As a wheelchair seat tilts its rider up to standing, a lever on the seat rail slides the seat pan along. The lever swings on a 12 mm pin. A link pulls a second 12 mm pin 85 mm from the first, and a stud roller with an M6 thread 9.5 mm long stands 105 mm from it on the other side, 170° round from the link's arm. Both pins run in bushes, 14 mm outside and 10 mm long. There is 13 mm between rail and pan bracket. If the rider hangs in his belt, the roller pushes with up to 770 N, 4.5 mm outside the lever's face, the turning moment reaches 60 N m and the link pulls with 780 N. Five a year.

A flat lever in 10 mm plate fills the 13 mm space with 1.5 mm free on each side, and matches the bushes' length.

The outline is drawn tight round three round ends: 15 mm radius at the pivot, 14 at the link and 10 at the roller. Because the arms are bent by 10°, the lever is about 35 mm deep at the pivot. Less the 14 mm bore, 60 N m gives only some 35 MPa there.

The roller's thread is the delicate spot, as the force acts outside the face and pries at it. That is why I choose 7075-T6 and run the M6 through the full thickness. Laser cutting cracks the edge of this alloy, so the blank is cut over size and milled all round. Both 14 mm bores are reamed for pressed bushes.

CAD program (FreeCAD, mm):

```python
"""Pan rocker. The roller's arm points to +x."""

import math
import FreeCAD as App
import Part
from FreeCAD import Vector


def toward(point, length, angle):
    """The place that lies length away from point, at an angle from +x toward +y."""
    a = math.radians(angle)
    return point + Vector(length * math.cos(a), length * math.sin(a), 0)


def bearing_to(a, b):
    return math.degrees(math.atan2(b.y - a.y, b.x - a.x))


PLATE = 10
LEAD_IN = 0.5
BUSH_D = 14
ROCKER_ARM = 105
ROCKER_TAIL = 85
ROCKER_BEND = 170


def outline(bosses):
    """A face around round ends, counter-clockwise: (centre, radius)."""
    following = bosses[1:] + bosses[:1]
    normals = []
    for (a, ra), (b, rb) in zip(bosses, following):
        normals.append(bearing_to(a, b) - math.degrees(math.acos((ra - rb) / a.distanceToPoint(b))))
    edges = []
    for (a, ra), (b, rb), normal, next_normal in zip(bosses, following, normals, normals[1:] + normals[:1]):
        end = toward(b, rb, normal)
        middle = normal + (next_normal - normal) % 360 / 2
        edges.append(Part.LineSegment(toward(a, ra, normal), end).toShape())
        edges.append(Part.Arc(end, toward(b, rb, middle), toward(b, rb, next_normal)).toShape())
    return Part.Face(Part.Wire(edges))


def holes(places, diameter):
    """Plain holes through the plate."""
    return [Part.makeCylinder(diameter / 2, PLATE + 2, place - Vector(0, 0, 1)) for place in places]


def bores(places, diameter, length=PLATE):
    """H7 holes through that length, with a lead-in at each end."""
    r = diameter / 2
    profile = Part.makePolygon([
        Vector(0, 0, 0),
        Vector(r + LEAD_IN, 0, 0),
        Vector(r, 0, LEAD_IN),
        Vector(r, 0, length - LEAD_IN),
        Vector(r + LEAD_IN, 0, length),
        Vector(0, 0, length),
        Vector(0, 0, 0),
    ])
    bore = Part.Face(profile).revolve(Vector(0, 0, 0), Vector(0, 0, 1), 360)
    return [bore.translated(place) for place in places]


pivot = Vector(0, 0, 0)
tip, foot = Vector(ROCKER_ARM, 0, 0), toward(pivot, ROCKER_TAIL, ROCKER_BEND)

rocker = outline([(pivot, 15), (tip, 10), (foot, 14)]).extrude(Vector(0, 0, PLATE))
for tool in bores([pivot, foot], BUSH_D) + holes([tip], 6):
    rocker = rocker.cut(tool)

result = rocker
Part.show(result)
```
